- Where a hollow camera post stands on a robot's roof plate, water must not reach the cable opening beneath it.
- Post foot: 60 × 68, corner radius 12, with a 3 mm wall.
- It is drawn down by four screws on a 42 × 50 pattern about its middle. Each clamps a solid round pad of 9 diameter, which holds the rest of the foot 1.4 above the plate.
- Cable opening in the plate, at the same middle: a slot 50 long and 24 wide, along the 68 side.
- Rain and vibration; fitted once, rarely removed.
- 10 a year.

The pads set a 1.4 mm gap, so 2 mm foam is squeezed by 30% while the screws still clamp hard on solid pads. Foam under the screws themselves would creep, and the post would work loose.

The outline repeats the foot, 60 × 68 mm with 12 mm corners, so the foam lies under the whole 3 mm wall and is easy to line up by eye. Four holes of 9.4 mm clear the pads by 0.2 mm all round. That leaves 3.1 mm of foam at the narrowest place, between a hole and the rounded corner. The middle has the plate's own 50 × 24 mm slot, 7.5 mm from the nearest hole.

It is cut from adhesive sheet and stuck to the plate, which keeps it in place while the post is set on it.

CAD program (build123d, mm):

```python
"""Post gasket."""

from functools import cache
from build123d import *

FOAM_T = 2
POST_W = 60
POST_L = 68
POST_R = 12
POST_SCREWS = (42, 50)
POST_LEADS = (50, 24)
POST_PAD = 9


def grid(width, length):
    """The four corners of a hole pattern."""
    return [(a * width / 2, b * length / 2) for a in (-1, 1) for b in (-1, 1)]


def holes(d, points, depth, plane=Plane.XY):
    """Round holes from a plane, along its normal."""
    with BuildSketch(plane) as spots:
        with Locations(*points):
            Circle(d / 2)
    extrude(spots.sketch, amount=depth, mode=Mode.SUBTRACT)


@cache
def make_post_gasket():
    """Foam, drawn at its free thickness: the post squeezes it by 30%."""
    with BuildPart() as gasket:
        with BuildSketch():
            RectangleRounded(POST_W, POST_L, POST_R)
            SlotOverall(*POST_LEADS, rotation=90, mode=Mode.SUBTRACT)
        extrude(amount=FOAM_T)
        holes(POST_PAD + 0.4, grid(*POST_SCREWS), FOAM_T)
    return gasket.part


result = make_post_gasket()
```
